Design the screw on which a motor plate swings, so that a spring can press the motor's pinion into its rack. The plate is 9 mm thick and lies on an aluminium face with M6 threads, at least 9.5 mm deep, 84 mm apart. At one thread the plate has an 8 mm reamed hole and turns there. At the other its hole is 9 mm, and the same screw must limit the swing to about 1 mm while keeping the plate from lifting off the face. The pinion's stall force loads the pivot with 510 N sideways and tries to lift the plate with 160 N. It swings by fractions of a degree, in dust. Two drives with two screws each make 600 a year.

An ordinary screw would either clamp the plate or work loose, so this one has a shoulder that seats on the aluminium face. The shoulder is 9.1 mm long: 0.1 mm more than the plate, enough to swing and too little to tip.

Its diameter is 7.96 mm. In the 8 mm hole that is a close pivot. In the 9 mm hole it leaves 1.04 mm of movement, or 0.7 degrees over 84 mm, so one screw does both jobs.

The M6 end is 9 mm long and stays inside the thread. Its weakest point is the 4.6 mm undercut. If the seat gave no help at all, the thread would hold the screw only from the undercut's lower end, 1.6 mm below the face. 510 N at half the plate's thickness, 6.1 mm from there, would bend it to 326 MPa, which cold-drawn free-cutting steel, with a yield point of about 400 MPa, still bears.

It is turned from 12.7 mm hexagon bar. The bar's own flats become a 5 mm head that takes a spanner and laps over even the 9 mm hole.

The model, in OpenSCAD:

```openscad
// Pivot screw.

$fn = 96;

INCH = 25.4;
STUD_AF = INCH / 2;
MOTOR_PLATE_T = 9;
PIVOT_D = 7.96;
PIVOT_GRIP = MOTOR_PLATE_T + 0.1;
PIVOT_HEAD = 5;
eps = 0.01;
// [diameter, z], running eps into the head
PIVOT_SHANK = [[4.6, -9], [6, -8.3], [6, -1.6], [4.6, -1.6], [4.6, 0], [PIVOT_D, 0], [PIVOT_D, PIVOT_GRIP + eps]];

// The sketch that is revolved into a turned outline.
module half_section(outline) {
    polygon([
        [0, outline[0][1]],
        for (p = outline) [p[0] / 2, p[1]],
        [0, outline[len(outline) - 1][1]]
    ]);
}

module hexagon(across_flats) {
    circle(d = across_flats / cos(30), $fn = 6);
}

module screw() {
    translate([0, 0, PIVOT_GRIP])
        linear_extrude(PIVOT_HEAD)
            hexagon(STUD_AF);
    rotate_extrude()
        half_section(PIVOT_SHANK);
}

screw();
```
